- Holds a robot's wrist reducer in the forearm, and carries the outer bearing and seal of its input shaft.
- Datum: the reducer's rear face, flush with the forearm's seat. Outward is positive.
- Forearm: recess 85 mm across and 4 mm deep, with eight M3 on a 76 mm circle at 45° steps.
- Reducer: body 70 mm, mouth 54 mm and 2.5 mm deep, with six M3 on a 63 mm circle at 45, 90, 135, 225, 270 and 315°. It has no flange of its own.
- Shaft: 8 mm, 5,000 rpm, with a 698 bearing (19 × 6 mm) from −7 to −1 and an 8 × 16 × 5 seal outside it.
- The dished wave generator leaves a 27 mm wide space round that bearing.
- A pulley turns from +5.5 mm outward.
- 51 N m at peak passes from reducer to forearm.
- M6 grease nipple and drain, reached from outside.
- 600 a year.

Since the reducer has no flange, this cover becomes its flange. It is turned from 6061-T6, which puts spigot, bearing seat and seal bore on one axis, and then drilled.

The disc is 84 mm across and 4 mm thick, flush with the forearm. Six holes take the reducer's screws and eight take the forearm's. At peak the inner ring carries 51 / 0.0315 = 1.6 kN, or 270 N a screw, by friction. The two rings of heads clear each other by 1 mm.

A 54 mm spigot, 2 mm long, centres the reducer. From it a 25 mm hub reaches 7 mm inside the datum and holds the bearing within the dish, 1 mm clear all round. That saves width outside.

The 5 mm seal stands 0.5 mm clear of the bearing, so a boss rises 0.5 mm above the disc and still leaves 1 mm to the pulley. The M6 grease ports lie 22 mm from the axis, outside the hub and inside the spigot.

The model, in build123d:

```python
"""J5 input cover. z runs outward from the middle of the arm; the datum, the reducer's rear face, lies at z = 50."""

import math
from typing import NamedTuple
from build123d import *

def polar(radius, angle, centre=(0, 0)):
    return centre[0] + radius * math.cos(math.radians(angle)), centre[1] + radius * math.sin(math.radians(angle))


def circle_of(count, diameter, first=0):
    return [polar(diameter / 2, first + 360 * k / count) for k in range(count)]


def pairs(*points):
    """Each point and its twin across the x axis."""
    return [(x, side * y) for x, y in points for side in (1, -1)]


class Bolts(NamedTuple):
    """A pattern of screws: thread, length and places."""
    m: int
    length: int
    points: list


FLANGE = 97
LEAD = 0.5  # lead-in chamfers
SLIP, TIGHT = 0.02, 0.012  # off the radius of a pilot, and on that of a ground press fit
K5, N7, G6 = 0.003, 0.005, 0.01  # on the radius of a ball bearing's journal, off that of its housing, and off that of a journal on which it slides
FLOAT = 0.06  # off the radius of a support's pilot, which lines up on its bearing before it is bolted
END_PLAY = 0.3  # behind a support bearing's sliding inner ring, so that only the reducer sets the link's place along its axis
CLEAR = {3: 3.4, 4: 4.5, 5: 5.5, 6: 6.6, 8: 9, 10: 11, 12: 14}
CENTRE = [(0, 0)]
PORT = Bolts(6, 5, CENTRE)


class Reducer(NamedTuple):
    """Lengths run from the output face."""
    body: float
    length: float
    flange: float
    flange_t: float
    output: float
    hub_t: float
    cup: float
    mouth: float
    bore: float
    wave_t: float
    proud: float = 2  # the output stands so far out of the case
    cycloidal: bool = False


J2_GEAR = Reducer(151, 60, 184, 26, 130, 24, 120, 140, 36, 12, 5, True)  # size 60
J3_GEAR = Reducer(113, 57, 138, 12, 96, 20, 82, 90, 26, 16, 4, True)  # size 25
WRIST_GEAR = Reducer(70, 30, 70, 8, 50, 10, 48, 54, 13 - 2 * N7, 7)  # flat strain wave, size 20
J5_GEAR = WRIST_GEAR._replace(hub_t=12, proud=4)  # its output is the wrist's pilot
BELTS = {"J1": (32, 48, 355, 25), "J3": (32, 40, 575, 16), "J4": (20, 32, 255, 10), "J5": (20, 20, 500, 10), "J6": (20, 20, 350, 10)}
BEARINGS = {"6822": (110, 140, 16), "6814": (70, 90, 10), "6806": (30, 42, 7), "6902": (15, 28, 7), "698": (8, 19, 6), "686": (6, 13, 5)}
LIP_SEALS = {"J1": (190, 220, 12), "J2": (115, 140, 12), "J3": (75, 90, 8), "J4": (110, 120, 7), "J5": (32, 42, 4), "J6": (68, 78, 5),
             "J3 input": (15, 25, 5), "Wrist input": (8, 16, 5)}
J2_SEAT = 108
TUBE_FLANGE = {"J1": (86, 3), "J4": (68, 3)}
J2_COVER_FOOT = {1: 127, -1: 148}  # where the covers' bosses bear
ARM_HALF = 78
J3_SEAT = 93
J2_OUT = 74
HUB_NEAR = 52
HUB_NEAR_STEPS = [(148, ARM_HALF - J2_OUT), (124, ARM_HALF - HUB_NEAR + 1)]
J3_COVER_FOOT = 113
LINK_HALF = 65
J3_OUT = J3_SEAT + J3_GEAR.flange_t - J3_GEAR.length
J3_SLEEVE_SEAT = 61
ELBOW_NEAR_STEPS = [(108, LINK_HALF - J3_SLEEVE_SEAT), (84, 22)]
FORK_FACE = 54
WRIST_BELT = 57
J5_OUT, J5_SEAT = 20, 20 + WRIST_GEAR.length
J5_RING = circle_of(8, 76, 180)
J5_FLANGE = Bolts(3, 10, J5_RING[1:])
J5_CASE = Bolts(3, 12, [polar(31.5, a) for a in (45, 90, 135, 225, 270, 315)])
J5_PORTS = pairs((0, 22))
J5_SLEEVE_SEAT = 33
J6_OUT, J6_SEAT = 78, 44
HUB_END, FLANGE_D, FLANGE_DISC = 85, 80, 92
HEAD_ROOM_D, HEAD_ROOM = 49, HUB_END + 1.5  # in the tool flange's back, over the heads of the hub's screws
TOOL_PILOT = 50
TOOL_RECESS = 25
TOOL_PILOT_FIT = 0.01  # off the pilot's radius: the middle of h8
MITRE_MOUNT = 20
DRUM_HUB = 60
DRUM_BORE = 48
DRUM_TOP = 162
DRUM_FLANGE = 102
DRUM_FLANGE_T = 6


def near(z=0, x=0, y=0):
    """A face that looks along +z."""
    return Pos(x, y, z)


def corners(profile):
    """A profile's points (r, z), with the chamfers that some carry as a third number."""
    points = []
    for k, (r, z, *chamfer) in enumerate(profile):
        here = Vector(r, z)
        ends = [here + (Vector(*other[:2]) - here).normalized() * chamfer[0] for other in (profile[k - 1], profile[(k + 1) % len(profile)])] if chamfer else [here]
        points += [(p.X, p.Y) for p in ends]
    return points


def section(profile, at=Location()):
    """Half of a round part's section, to revolve about z."""
    return at * Face(Wire.make_polygon([(r, 0, z) for r, z in corners(profile)]))


def cut(tool, face, points):
    add([face * Pos(x, y) * tool for x, y in points], mode=Mode.SUBTRACT)


def drilled(face, points, diameter, depth):
    cut(Solid.make_cylinder(diameter / 2, depth, Plane.XY.offset(-depth)), face, points)


def sleeve_profile(flange, seat_z, thick, joint, bearing, end, bore):
    """A hollow pivot: its flange pilots in the inner link, then come the seal's track and the bearing's journal."""
    track, journal, shoulder = LIP_SEALS[joint][0] / 2, BEARINGS[bearing][0] / 2 - G6, end - BEARINGS[bearing][2] - END_PLAY
    return [(bore / 2, seat_z, 1), (flange / 2 - SLIP, seat_z, LEAD), (flange / 2 - SLIP, seat_z + thick, LEAD), (track, seat_z + thick),
            (track, shoulder, 1), (journal, shoulder), (journal, end, LEAD), (bore / 2, end, 1.5)]


def support_profile(gear, seat_z, thick, bearing, start, end, dome, face, hole):
    """The housing of a support bearing, which bolts to the near cheek as the reducer does to the far one."""
    outside = BEARINGS[bearing][1] / 2 - N7
    return [(outside, start, 1), (gear.body / 2 - FLOAT, start, LEAD), (gear.body / 2 - FLOAT, seat_z), (gear.flange / 2, seat_z, LEAD), (gear.flange / 2, seat_z + thick, LEAD),
            (dome / 2, seat_z + thick), (dome / 2, face, 1), (hole / 2, face, 2), (hole / 2, end + 1), (round(outside) - 4, end + 1), (round(outside) - 4, end), (outside, end)]


def tube_profile(joint, outside, bore, length):
    """A cable tube, with its flange above z = 0."""
    flange, thick = TUBE_FLANGE[joint]
    return [(bore / 2, -length, 0.8), (outside / 2, -length, 0.3), (outside / 2, 0), (flange / 2 - 0.1, 0), (flange / 2 - 0.1, thick, LEAD), (bore / 2, thick, 1.5)]


J2_BEARING_END, J3_BEARING_END, J5_BEARING_END = 118, 94, 53
J2_BACK, J3_BACK = J2_OUT + J2_GEAR.length, J3_OUT + J3_GEAR.length
J3_GEAR_TOP = J3_BACK - 3  # where the input gear stops against its shaft's collar
J3_BEARINGS, J5_BEARING, J5_TAIL_BEARING = (104, 117), 43, J5_OUT  # where each begins
J5_TAIL_SHOULDER = J5_TAIL_BEARING + BEARINGS["686"][2] + END_PLAY  # stops the shaft when the wave generator pulls it into the cup
J5_SPIGOT, J5_BOSS, DRUM_SEAT = J5_SEAT - 2, FORK_FACE + 0.5, J2_BEARING_END - DRUM_FLANGE_T
CROSS_BEARINGS = (MITRE_MOUNT, 47)
SHAFT_END = WRIST_BELT + BELTS["J5"][3] + 1.5
FLANGE_T = 8
SEAT_698, SEAT_6902, SEAT_6806 = (BEARINGS[size][1] / 2 - N7 for size in ("698", "6902", "6806"))
PROFILES = {
    "J1 cable tube": tube_profile("J1", 50, 46, 112),
    "J4 cable tube": tube_profile("J4", 25, 22, 78),
    "J2 sleeve": sleeve_profile(HUB_NEAR_STEPS[0][0], J2_OUT, FLANGE_T, "J2", "6822", J2_BEARING_END, 100)[:-1] + [(DRUM_FLANGE / 2, J2_BEARING_END, LEAD), (DRUM_FLANGE / 2, DRUM_SEAT), (50, DRUM_SEAT)],
    "J2 cable drum": [(DRUM_BORE / 2, DRUM_SEAT, LEAD), (DRUM_FLANGE / 2 - 0.03, DRUM_SEAT, LEAD), (DRUM_FLANGE / 2 - 0.03, J2_BEARING_END, LEAD), (DRUM_HUB / 2, J2_BEARING_END), (DRUM_HUB / 2, DRUM_TOP, 1.5), (DRUM_BORE / 2, DRUM_TOP, LEAD)],
    "J3 sleeve": sleeve_profile(ELBOW_NEAR_STEPS[0][0], J3_SLEEVE_SEAT, FLANGE_T, "J3", "6814", J3_BEARING_END, 60),
    "J2 support": support_profile(J2_GEAR, J2_SEAT, 10, "6822", 90, J2_BEARING_END, 150, J2_COVER_FOOT[1], DRUM_FLANGE + 2),
    "J3 support": support_profile(J3_GEAR, J3_SEAT, FLANGE_T, "6814", 76, J3_BEARING_END, 113, J3_COVER_FOOT, 62),
    "J2 grease cap": [(0, J2_BACK - 2), (J2_GEAR.mouth / 2 - SLIP, J2_BACK - 2, LEAD), (J2_GEAR.mouth / 2 - SLIP, J2_BACK), (J2_GEAR.flange / 2, J2_BACK, LEAD),
                      (J2_GEAR.flange / 2, J2_BACK + FLANGE_T, LEAD), (75, J2_BACK + FLANGE_T), (75, J2_COVER_FOOT[-1], 1), (0, J2_COVER_FOOT[-1])],
    "J3 input housing": [(SEAT_6902, J3_BACK - 2, LEAD), (J3_GEAR.mouth / 2 - SLIP, J3_BACK - 2, LEAD), (J3_GEAR.mouth / 2 - SLIP, J3_BACK), (J3_GEAR.flange / 2, J3_BACK, LEAD),
                         (J3_GEAR.flange / 2, J3_COVER_FOOT, LEAD), (21, J3_COVER_FOOT), (21, 124, LEAD), (SEAT_6902, 124, LEAD), (SEAT_6902, J3_BEARINGS[1]), (12.5, J3_BEARINGS[1], 0.3), (12.5, 111), (SEAT_6902, 111)],
    "J3 input shaft": [(0, J3_GEAR_TOP - 19), (7 + 2 * K5, J3_GEAR_TOP - 19, LEAD), (7 + 2 * K5, J3_GEAR_TOP), (9, J3_GEAR_TOP), (9, J3_BEARINGS[0]), (7.5 + K5, J3_BEARINGS[0]), (7.5 + K5, 124, 0.3), (7 - TIGHT, 124), (7 - TIGHT, 144, LEAD), (0, 144)],
    "J5 input cover": [(SEAT_698, J5_BEARING, 0.3), (12.5, J5_BEARING, 0.3), (12.5, J5_SPIGOT), (J5_GEAR.mouth / 2 - SLIP, J5_SPIGOT, LEAD), (J5_GEAR.mouth / 2 - SLIP, J5_SEAT), (42, J5_SEAT, 0.3),
                       (42, FORK_FACE, 0.3), (13, FORK_FACE), (13, J5_BOSS), (8, J5_BOSS, 0.3), (8, J5_BEARING + 6), (SEAT_698, J5_BEARING + 6)],
    "J5 input shaft": [(0, J5_TAIL_BEARING), (3 + K5, J5_TAIL_BEARING, 0.3), (3 + K5, J5_TAIL_SHOULDER), (4 + TIGHT, J5_TAIL_SHOULDER, 0.3), (4 + TIGHT, J5_BEARING - 1), (5.5, J5_BEARING - 1),
                       (5.5, J5_BEARING), (4 + K5, J5_BEARING), (4 + K5, SHAFT_END, LEAD), (0, SHAFT_END)],
    "J5 sleeve": [(SEAT_698, MITRE_MOUNT, 0.3), (14, MITRE_MOUNT, LEAD), (14, 28), (22 - SLIP, 28, LEAD), (22 - SLIP, J5_SLEEVE_SEAT), (31, J5_SLEEVE_SEAT, 0.3), (31, J5_SLEEVE_SEAT + 5, 0.3), (16, J5_SLEEVE_SEAT + 5),
                  (16, 46 - END_PLAY, 0.3), (15 - G6, 46 - END_PLAY), (15 - G6, J5_BEARING_END, LEAD), (SEAT_698, J5_BEARING_END, 0.3), (SEAT_698, CROSS_BEARINGS[1]),
                  (8, CROSS_BEARINGS[1], 0.3), (8, MITRE_MOUNT + 6), (SEAT_698, MITRE_MOUNT + 6)],
    "J5 support": [(SEAT_6806, 42, LEAD), (WRIST_GEAR.body / 2 - FLOAT, 42, LEAD), (WRIST_GEAR.body / 2 - FLOAT, J5_SEAT), (42, J5_SEAT, 0.3), (42, FORK_FACE, 0.3), (24, FORK_FACE), (24, FORK_FACE + 1),
                   (19, FORK_FACE + 1), (19, J5_BEARING_END), (SEAT_6806, J5_BEARING_END)],
    "J6 cross shaft": [(0, 8), (3 - TIGHT, 8, 0.3), (3 - TIGHT, MITRE_MOUNT), (4 + K5, MITRE_MOUNT, 0.3), (4 + K5, J5_BEARING_END), (5.5, J5_BEARING_END), (5.5, WRIST_BELT - 1.5),
                       (4 - TIGHT, WRIST_BELT - 1.5), (4 - TIGHT, SHAFT_END, LEAD), (0, SHAFT_END)],
    "J6 input housing": [(SEAT_698, MITRE_MOUNT, 0.3), (15 - SLIP, MITRE_MOUNT, LEAD), (15 - SLIP, J6_SEAT), (WRIST_GEAR.body / 2 - 0.1, J6_SEAT, LEAD), (WRIST_GEAR.body / 2 - 0.1, J6_SEAT + 4, 0.3),
                         (WRIST_GEAR.mouth / 2 - SLIP, J6_SEAT + 4), (WRIST_GEAR.mouth / 2 - SLIP, J6_SEAT + 6, LEAD), (SEAT_698, J6_SEAT + 6, 0.3), (SEAT_698, J6_SEAT), (8, J6_SEAT), (8, MITRE_MOUNT + 6), (SEAT_698, MITRE_MOUNT + 6)],
    "J6 input shaft": [(0, 8), (3 - TIGHT, 8, 0.3), (3 - TIGHT, MITRE_MOUNT), (4 + K5, MITRE_MOUNT, 0.3), (4 + K5, J6_SEAT + 6), (5.5, J6_SEAT + 6), (5.5, J6_SEAT + 7), (4 + TIGHT, J6_SEAT + 7), (4 + TIGHT, 58, LEAD), (0, 58)],
    "Output hub": [(0, J6_OUT), (WRIST_GEAR.output / 2, J6_OUT), (WRIST_GEAR.output / 2, J6_OUT - 1.5, 0.3), (LIP_SEALS["J6"][0] / 2, J6_OUT - 1.5, 1), (LIP_SEALS["J6"][0] / 2, HUB_END, LEAD),
                   (TOOL_RECESS / 2 - SLIP, HUB_END), (TOOL_RECESS / 2 - SLIP, HEAD_ROOM + 2.5, LEAD), (0, HEAD_ROOM + 2.5)],
    "Tool flange": [(TOOL_RECESS / 2, HEAD_ROOM, LEAD), (HEAD_ROOM_D / 2, HEAD_ROOM), (HEAD_ROOM_D / 2, HUB_END), (FLANGE_D / 2, HUB_END, LEAD), (FLANGE_D / 2, FLANGE_DISC, 1),
                    (TOOL_PILOT / 2 - TOOL_PILOT_FIT, FLANGE_DISC), (TOOL_PILOT / 2 - TOOL_PILOT_FIT, FLANGE, LEAD), (TOOL_RECESS / 2, FLANGE, LEAD)],
}


def turned(name):
    revolve(section(PROFILES[name]), Axis.Z)


with BuildPart() as cover:
    turned("J5 input cover")
    drilled(near(FORK_FACE), J5_RING + J5_CASE.points, CLEAR[J5_FLANGE.m], FORK_FACE - J5_SEAT)
    drilled(near(FORK_FACE), J5_PORTS, PORT.m, FORK_FACE - J5_SPIGOT)

result = cover.part
```
